- A carriage on a linear axis has to trip flat inductive switches at its limits and at home; this part is what they sense.
- Mounting face: flat side of the carriage, two M3 threads 12 mm apart along the travel. Datum: midway between them.
- Switches: 10 mm wide along the travel, from 15 to 42 mm below the datum. Their faces lie 1 mm behind the mounting plane. Sensing range 2 mm on steel.
- A limit switch trips as the leading edge reaches its middle. The carriage may then run on 21.3 mm to its buffer, and the switch must stay covered all the way.
- Load: its own weight, at 3 m/s². On one of the three, a steel tie bar is also clamped on top by the same screws, and passes on 16 N.
- Dry room. 180 a year.

Inductive switches have their full range on steel, so this is a flat plate of DC01, 1.21 mm thick, cut by laser and zinc plated. It lies directly on the carriage, which puts it 1 mm from the switches, half their range. No bend is needed.

The width comes from the overrun. After 21.3 mm past the switch's middle, another 5 mm must still cover its far half: 26.3 mm. At 30 mm there are 3.7 mm left for the buffer to give.

It reaches 24 mm below the screws and so overlaps the switches by 9 mm. The two 3.4 mm holes keep it from turning, and the corners are rounded to 2 mm for the fingers.

The part in FreeCAD (millimetres):

```python
"""Switch flag."""

import FreeCAD as App
import Part
from FreeCAD import Vector

CLEAR = {2.5: 2.9, 3: 3.4, 4: 4.5, 5: 5.5, 6: 6.6}
FLAG_W, FLAG_Z, FLAG_T, FLAG_R, FLAG_SCREW = 30, (22, 50.5), 1.21, 2, (6, 46)  # it covers its switch all the way to the buffer

flag = Part.makeBox(FLAG_W, FLAG_Z[1] - FLAG_Z[0], FLAG_T, Vector(-FLAG_W / 2, FLAG_Z[0] - FLAG_SCREW[1], 0))
corners = [e for e in flag.Edges if e.BoundBox.ZLength > FLAG_T / 2]
flag = flag.makeFillet(FLAG_R, corners)
for x in (-FLAG_SCREW[0], FLAG_SCREW[0]):
    flag = flag.cut(Part.makeCylinder(CLEAR[3] / 2, FLAG_T + 2, Vector(x, 0, -1)))

result = flag
Part.show(result)
```
